- Three planet pins are slipped into a gear carrier from its end, with a sliding fit. This part stops them from wandering out.
- Pins: 14 mm across, on a 28.1 mm radius, 120 degrees apart. Their ends lie 0.2 mm below the carrier's end face.
- Carrier: end face 75 mm across, with a central opening of 33 mm at its edge. Between the pins it is solid steel, and can be tapped.
- A sun gear, 29.8 mm across its teeth, enters through the middle at assembly and turns there at about 600 rpm.
- The next carrier turns 8.5 mm away from the end face.
- Load: only the axial drift of the pins. The carrier turns at 145 rpm, in grease.
- 100 a year.

The pins only drift, so a thin plate will hold them. One ring for all three is simpler than three circlips, and can't be left half fitted.

The pins span radii from 21.1 to 35.1 mm. The ring runs from 17 to 37 mm, so it covers each pin fully. Its 34 mm bore leaves 2.1 mm round the sun gear, and its 74 mm outside stays within the carrier.

It is 2 mm thick. Three M4 button screws hold it, on a 30 mm radius midway between the pins, where the carrier is solid. Their heads are 2.2 mm high, so 4.3 mm remains to the next carrier.

The material is DC01 mild steel, laser-cut and deburred. It runs in grease, so it needs no coating.

The part in FreeCAD (millimetres):

```python
"""Pin retainer."""

import FreeCAD as App
import Part
from FreeCAD import Vector
from math import cos, radians, sin

CLEAR = {3: 3.4, 4: 4.5, 5: 5.5, 6: 6.6, 8: 9.0, 10: 11.0, 12: 13.0}
PLANET_COUNT = 3
RETAINER_D = 74
RETAINER_BORE = 34
RETAINER_T = 2
RETAINER_SCREW_R = 30


def polar(r, angle):
    return r * cos(radians(angle)), r * sin(radians(angle))


def spaced(count, first=0):
    return [first + k * 360 / count for k in range(count)]


def circle_of(r, angles, z=0):
    return [Vector(*polar(r, a), z) for a in angles]


RETAINER_ANGLES = spaced(PLANET_COUNT, 180 / PLANET_COUNT)


def make_pin_retainer():
    """Covers the ends of the long planet pins."""
    disc = Part.makeCylinder(RETAINER_D / 2, RETAINER_T)
    holes = [Part.makeCylinder(RETAINER_BORE / 2, RETAINER_T)]
    for p in circle_of(RETAINER_SCREW_R, RETAINER_ANGLES):
        holes.append(Part.makeCylinder(CLEAR[4] / 2, RETAINER_T, p))
    return disc.cut(holes)


result = make_pin_retainer()
Part.show(result)
```
